The 10x objective of a microscope has two cemented doublets, and this cell holds them in line inside its barrel.

All z from the objective's mounting shoulder, with the specimen at z = -45:
- Barrel: bore 12 mm from z = -37.5 to -35, then 14 mm upward. The step at -35 locates the cell.
- Front doublet: 7.98 mm diameter, edge 2.8, seat at z = -33.8, clear opening at least 6 mm.
- Rear doublet: 9.98 mm diameter, edge 3, seat at z = -24.8, clear opening at least 7.5 mm. Both are fitted from above.
- Lenses centred within 0.02 mm of diametral play.
- At least 5 mm free above the specimen.
- No stray reflections inside. The front is wiped with lens tissue.
- Yearly need: 5,000.

Centring is the whole task, so both lens seats and the outside are turned on one axis. Brass reams to a clean bore and is nickel-plated outside; the inside is painted black against reflections. The paint goes on in two steps, since a coat of only 0.01 mm on the wall would take up all the play of the lenses. The 6.5 mm opening is painted first, with the 8 and 10 mm bores and their shoulders masked. The 8 mm wall above the front doublet is painted once that lens is cemented in, before the rear one is fitted.

The bores step up from the front: 6.5, 8 and 10 mm. Each doublet drops in from above and rests on a shoulder, with 0.02 mm of play. The shoulders lie at -33.8 and -24.8, so the 9 mm from seat to seat is cut in metal and needs no spacer. The rear bore ends at -23. That holds 1.8 mm of the lens's edge and leaves the rest standing free for cement.

Outside, 13.9 mm fits the barrel's 14 mm bore and an 11.95 mm nose passes through its 12 mm mouth. The step between them seats at -35. The nose ends at -38.4, so its bevelled tip shows 0.9 mm beyond the barrel and keeps 6.6 mm above the specimen.

The model, in FreeCAD:

```python
"""Fixed cell."""

import FreeCAD as App
import Part
from FreeCAD import Vector

SEATS_10 = (-33.8, -24.8)

# (diameter, z)
outside = [(9, -38.4), (11.95, -37.7), (11.95, -35), (13.9, -35), (13.9, -23)]
inside = [(6.5, -38.4), (6.5, SEATS_10[0]), (8, SEATS_10[0]), (8, SEATS_10[1]), (10, SEATS_10[1]), (10, -23)]

points = [Vector(d / 2, 0, z) for d, z in (*outside, *inside[::-1], outside[0])]
profile = Part.Face(Part.makePolygon(points))

result = profile.revolve(Vector(0, 0, 0), Vector(0, 0, 1), 360)
Part.show(result)
```
